We need a flat seal between a small cast electronics box and its sheet lid, for a drone that is hosed down every evening after spraying pesticide.

Measured from the box's middle, the lid is 80 × 72 mm with 5 mm corners. Four M3 screws hold it at (±35, ±31). The box's rim is only about 2.1 mm wide, with its outer edge 0.4 mm inside the lid's. At each screw it widens into a round pad of 7.2 mm. Lid and rim are flat, but the rim is powder coated as cast. The lid is 1.5 mm aluminium, so it can't press hard between the screws. Closed, the joint should be 0.8 mm thick. It is opened for repairs and should seal again.

The yearly need is 40,000.

A thin lid can't press a hard seal between its screws, so the gasket is soft closed-cell EPDM sponge, which also stands water and sunlight. Solid EPDM won't do, even a soft one. Squeezed by 20%, it pushes back with about 0.5 MPa, or 1 N per mm of rim. Half the lid, a strip of 36 × 1.5 mm, would then bow by 5 × 1 × 70⁴ / (384 × 70,000 × 10.1) = 0.44 mm between screws 70 mm apart, more than the whole 0.2 mm of squeeze. The sponge must need no more than 0.05 MPa, which bows the lid by about 0.05 mm. It is cut from 1 mm sheet on a steel-rule die. Closed to 0.8 mm at the screws, it is squeezed by 20% there and by about 15% midway between them, enough to fill the roughness of the coated rim. Nothing stops the screws at 0.8 mm, so all four are first run in until their heads just touch the lid, and only then is each turned 0.4 of a turn further. Tightened fully one by one, the first would tip the lid and the far corner would get too little squeeze. The screws are set with threadlocker.

The outline is the lid's own, 80 × 72 mm with 5 mm corners, so it can be lined up by eye. The border is 4 mm wide, about twice the rim. It still covers the rim if it is laid a little askew, and a narrower ring would be limp to handle.

The opening has slanting corners. They leave about 4 mm of rubber on the inner side of each 3.4 mm screw hole, so water that creeps down a screw doesn't reach the board. The screws go in after the lid, and from then on they also keep the gasket from shifting.

CAD program (CadQuery, mm):

```python
"""Module gasket."""

import cadquery as cq


def pair(x, y):
    return [(x, y), (x, -y)]


def corners(x, y):
    return pair(x, y) + pair(-x, y)


GASKET = 1
CASE_L = 80
CASE_W = 72
CASE_SCREWS = corners(35, 31)
MODULE_GASKET_HOLE = [(i * x, j * y) for i, j, order in ((1, 1, 1), (-1, 1, -1), (-1, -1, 1), (1, -1, -1)) for x, y in ((36, 22), (26, 32))[::order]]

result = (
    cq.Workplane("XY")
    .box(CASE_L, CASE_W, GASKET, centered=(True, True, False))
    .edges("|Z")
    .fillet(5)
    .faces(">Z")
    .workplane(origin=(0, 0, 0))
    .polyline(MODULE_GASKET_HOLE)
    .close()
    .cutThruAll()
    .pushPoints(CASE_SCREWS)
    .hole(2 * 1.7)
)
```
